Design the fixed half of a lid hinge for a cargo drone; a lid is also a cargo rack, and 800 arms are needed a year. Taking the front edge of the hull's deck as datum, the hull's skin falls forward at 45° from there to an upright face, which is about 27 mm ahead at the arm's inner side and runs back at 21° toward the hull's flank, and the hinge axis lies 17 mm ahead and 30 mm above. An 8 mm pin joins the arm to two lugs on the lid whose inner faces are 11.2 mm apart, the lid's end wall stands 23 mm behind the pin and swings up by 115°, and a trailer pulling on the lid loads each arm with 500 N forward and 200 N down, in mud and rain.

The lugs leave 11.2 mm, so a 10 mm plate fits with 0.6 mm of play on each side, enough for paint and grit. Mild steel is ample. The 500 N act about 37 mm above the root, where the arm is 26 mm deep: 18,500 / (10 × 26² / 6) = 16 MPa.

The profile is laser-cut. Its foot follows the 45° skin and then runs down the upright face, so the weld wraps round the edge and resists the forward pull in two directions. The cut is square, though, and the upright face runs back at 21°: the arm touches it only on the inner side, and on the outer side stands 10 × tan 21° = 3.8 mm off. A bead laid straight across would lose that much of its leg, so the gap is filled with weld along the upright face first, in short runs that spare the thin skin, and the outer bead goes over the filling. The wedge is 10 × 3.8 / 2 = 19 mm² in section and about 27 mm long, which takes some 4 g of weld metal. A bevelled edge would lie close without it, but would make left and right arms different; cut square, one arm serves both sides. The model below is the arm before welding. The head is a 10 mm radius round the pin, which leaves 13 mm to the lid's end wall. The hole is drilled to 8.2 mm, because the pin has to turn freely in it and a laser-cut bore would be rougher.

The part in build123d (millimetres):

```python
"""Hinge arm. Stands on the 45° skin (the brow) and reaches down the upright face (the cheek).
Drawn flat: x runs forward, y up, and the thickness is centred on z = 0; the deck's front edge is at x = 235, y = 550.
The names with X, Y and Z give the hull's own directions: across, forward and up."""

import math
from build123d import *

DECK_Z = 550
NOSE_Y = 272
NOSE_X = 160
NOSE_BEVEL = 37
CHEEK_ANGLE = 21
HINGE_X = 192
HINGE_Y = 252
HINGE_Z = 580
ARM_T = 10
HINGE_HOLE = 8.2


def tan(degrees):
    return math.tan(math.radians(degrees))


def section(profile):
    """A half section (radius, z), ready to revolve about z."""
    return Face(Wire.make_polygon([(r, 0, z) for r, z in profile]))


def drill(places, diameter, depth, point=False):
    """Holes that go down z from each place; point leaves the drill's cone."""
    r = diameter / 2
    bit = Solid.revolve(section([(0, 0), (0, -depth - 0.36 * r * point), (r, -depth), (r, 0)]), 360, Axis.Z)
    add([bit.moved(at if isinstance(at, Location) else Pos(*at)) for at in places], mode=Mode.SUBTRACT)


def cheek_y(x, inside=0):
    """Where the cheek's outer face, or a plane so far inside it, lies at x."""
    return NOSE_Y - (x - NOSE_X) * tan(CHEEK_ANGLE) - inside / math.cos(math.radians(CHEEK_ANGLE))


BROW_Y = NOSE_Y - NOSE_BEVEL

brow = lambda y: (y, DECK_Z + BROW_Y - y)
tail = cheek_y(HINGE_X - ARM_T / 2)  # touches the cheek on the inner side; weld fills the wedge behind the rest
with BuildPart() as arm:
    with BuildSketch():
        Polygon(brow(BROW_Y + 7), brow(tail), (tail, 496), (tail + 6, 496), (tail + 9, 530), (HINGE_Y + 10, HINGE_Z), (HINGE_Y - 10, HINGE_Z), align=None)
        with Locations((HINGE_Y, HINGE_Z)):
            Circle(10)
    extrude(amount=ARM_T / 2, both=True)
    drill([(HINGE_Y, HINGE_Z, ARM_T)], HINGE_HOLE, 2 * ARM_T)

result = arm.part
```
